This stud carries the rear link of a parallelogram on a sliding steel bar.

Everything is measured from the bar's face. The bar is 10 mm thick and has a 7.98 mm bore through it. Magnets cover the far side, in a channel 0.5 mm deep, and must not be touched.

On the stud sit two ball bearings of 8 mm bore with a shim between them, 10.5 mm long together. The stack begins 4.75 mm from the face; the inner rings are 10.4 mm across. A cap with an M5 thread, reaching 8 mm in from the stack's outer end, clamps the rings.

The link pulls or pushes with about 0.8 kN across the stud, at the middle of the stack. It swings through about 100° many times a minute and must not work loose. Quantity: 600 a year.

At the bar's face the stud is bent by 0.8 kN × 10 mm = 8 Nm. On 8 mm diameter that makes 160 MPa, well within tempered 42CrMo4. It is turned from bar, and root and bearing seat are ground for their fits.

The root is 8 mm thick and pressed into the 7.98 mm bore. It is 9 mm long, which stops 0.5 mm short of the magnets. A collar 4.75 mm long seats on the bar and sets the bearings' place. Its 10.4 mm diameter backs the inner ring and clears the outer one.

The bearing seat is 10 mm long, 0.5 mm less than the stack, so that the cap clamps the rings before it meets the stud. The M5 thread is 10 mm deep. Its drilled hole ends above the bar's face and leaves the most stressed section solid. Both ends taper for pressing and fitting.

CAD program (FreeCAD, mm):

```python
"""Slider stud. Pressed into the bar up to its collar, which begins at z = 0."""

import FreeCAD as App
import Part
from FreeCAD import Vector

PITCH = {2.5: 0.45, 3: 0.5, 4: 0.7, 5: 0.8, 6: 1, 12: 1, 16: 1, 20: 1.5}  # fine from M12 on
LEAD_IN = 0.3
DRILL_POINT = 0.3
TAP_ROOM = 2.5  # drilled past a thread, in pitches
MID_X = 0.5
BAR_T = 10
NARROW_X = -14.5
PIN_D = 8
RING_D = 10.4
BEARING_W = 5
SHIM_T = 0.5
CAP_THREAD = 5
PIN_TAP = 10
PIN_SHORT = 0.5
NARROW_BEARING = BEARING_W + SHIM_T / 2
STUD_SEAT, STUD_ROOT = 2 * NARROW_BEARING - PIN_SHORT, 9
STUD_COLLAR = MID_X - BAR_T / 2 - NARROW_X - NARROW_BEARING


def turned(*outline):
    """A body of revolution about z, from (diameter, z) corners."""
    points = [Vector(d / 2, 0, z) for d, z in outline]
    half = Part.Face(Part.makePolygon(points + points[:1]))
    return half.revolve(Vector(0, 0, 0), Vector(0, 0, 1), 360)


def pilot(d, depth):
    """Diameter and depth of the drill that goes before the tap."""
    return d - PITCH[d], depth + TAP_ROOM * PITCH[d]


top, tip = STUD_COLLAR + STUD_SEAT, PIN_D - 2 * LEAD_IN
stud = turned((0, -STUD_ROOT), (tip, -STUD_ROOT), (PIN_D, -STUD_ROOT + 2 * LEAD_IN), (PIN_D, 0), (RING_D, 0), (RING_D, STUD_COLLAR),
              (PIN_D, STUD_COLLAR), (PIN_D, top - 2 * LEAD_IN), (tip, top), (0, top))

d, depth = pilot(CAP_THREAD, PIN_TAP)
hole = turned((0, top), (CAP_THREAD, top), (CAP_THREAD, top - PIN_TAP), (d, top - PIN_TAP),
              (d, top - depth), (0, top - depth - DRILL_POINT * d))

result = stud.cut(hole)
Part.show(result)
```
